A drone's upright fin is a hollow shell round a tubular post. Halfway up it needs one piece that keeps the two skins in shape and ties them to the post and to the rudder's hinge strip. Yearly need: 200.

It lies level at z 290. In mm, y aft, sideways from the centre plane:
- Skins: symmetric four-digit section; the inside runs from y 1030 to 1180 and is 14.9 wide at its widest.
- A joining strip fills the first 9 behind the inside of the nose.
- Post: carbon tube, 8 outside, upright at y 1118.
- Hinge strip: 3 thick, front face at y 1137.8, with a slot 3.2 high and 4.2 wide on the centre plane.

A side gust at 25 m/s loads the whole fin with 15 N, of which about 5 N comes through here. The post is in place first; the piece is threaded on from its top.

This is a flat shape with a small load, so it is laser-cut from 3 mm plywood.

- The outline follows the skins with 0.15 mm to each for adhesive. It starts 9.5 mm behind the nose, clear of the joining strip, and stops 0.1 mm short of the hinge strip.
- An 8.2 mm hole takes the post with 0.1 mm of epoxy all round. The fin is only about 11 mm wide there, so some 1.5 mm of wood remains on each side. That is thin to handle, but once bonded the tube itself carries the load: 5 N on 8 × 3 mm is 0.2 MPa.
- A tab 4 mm wide passes through the hinge strip and ends flush with its rear face. It sets the strip's height and keeps it from sliding sideways while the adhesive cures.

There are no windows, as there is little to save in a piece about 100 mm long.

CAD program (CadQuery, mm):

```python
"""Fin rib. X is the aircraft's y, Y runs to the right from the centre plane, and Z = 0 is the middle of the sheet, at z 290."""

import cadquery as cq

PLY = 3  # birch plywood of frames and ribs
BOND = 0.1  # line of adhesive between flat faces: epoxy on wood and carbon, methacrylate on ASA
SKIN_BOND = 0.15  # and on a formed skin
SHELL_BOND = 0.18  # and between the trimmed edges of two shells
NOSE_STRIP = (9, 1)
ROD_D = 8
TAIL_Z = 143  # axis of the tail tube
TAIL_SKIN = 0.9
RIB_TAB = 4  # of a tail rib, through the hinge web
SEAT_Z = 386
POST_Y = 1118
FIN_TOP = SEAT_Z - 4
FIN_ROWS = [(TAIL_Z, 958, 22), (FIN_TOP, 1074, 13)]  # Z, leading edge, thickness
FIN_END_Y = 1180
FIN_RIB_Z = 290
RUDDER_CHORD = 36
HINGE_WEB_Y = -3.2


def about(middle, size):
    return middle - size / 2, middle + size / 2


def half_thickness(u):
    """NACA four-digit thickness at the share u of the chord, for a section one unit thick."""
    return 5 * (0.2969 * u**0.5 - 0.126 * u - 0.3516 * u**2 + 0.2843 * u**3 - 0.1036 * u**4)


def fin_point(x, u, side):
    """A point on the inside of the fin's right (1) or left (-1) skin."""
    share = (x - FIN_ROWS[0][0]) / (FIN_ROWS[1][0] - FIN_ROWS[0][0])
    _, nose, thick = (a + (b - a) * share for a, b in zip(*FIN_ROWS))
    return cq.Vector(
        x,
        nose + TAIL_SKIN + u * (FIN_END_Y - nose - TAIL_SKIN),
        side * (SHELL_BOND / 2 + (thick - 2 * TAIL_SKIN) * half_thickness(u)),
    )


def skin_z(point, x, y, side):
    nose, tail = point(x, 0, side).y, point(x, 1, side).y
    return point(x, min(max((y - nose) / (tail - nose), 0), 1), side).z


def bond_z(point, x, y, side):
    """Where a rib ends, a bond line short of the skin."""
    return skin_z(point, x, y, side) - side * SKIN_BOND


def rib_edge(point, x, thick, end, side, start=NOSE_STRIP[0] + 0.5):
    """Points along one side of the outline that fits between the skins on both faces of a rib, from start behind the nose."""
    faces = about(x, thick)
    nose = max(point(at, 0, 1).y for at in faces) + start
    points = []
    for k in range(17):
        share = k / 16
        y = nose + (end - nose) * share * (0.85 * share + 0.15)
        height = min(side * bond_z(point, at, y - ahead, side) for at in faces for ahead in (0, SKIN_BOND))
        points.append((y, side * height))
    return points


web = FIN_END_Y - RUDDER_CHORD + HINGE_WEB_Y - PLY  # front face of the hinge web
right, left = (rib_edge(fin_point, FIN_RIB_Z, PLY, web - BOND, side) for side in (1, -1))
thickness = PLY

# The tab goes through the hinge web
tab = cq.Workplane("XY").center(web, 0).rect(2 * PLY, RIB_TAB).extrude(thickness / 2)

# Half the sheet, threaded on a tube at the post
half = (
    cq.Workplane("XY")
    .spline(right, parameters=list(range(len(right))))
    .lineTo(*left[-1])
    .spline(left[::-1], parameters=list(range(len(left))))
    .close()
    .extrude(thickness / 2)
    .union(tab)
    .cut(cq.Workplane("XY").center(POST_Y, 0).circle(ROD_D / 2 + BOND).extrude(thickness / 2))
)

result = half.union(half.mirror("XY"))
```
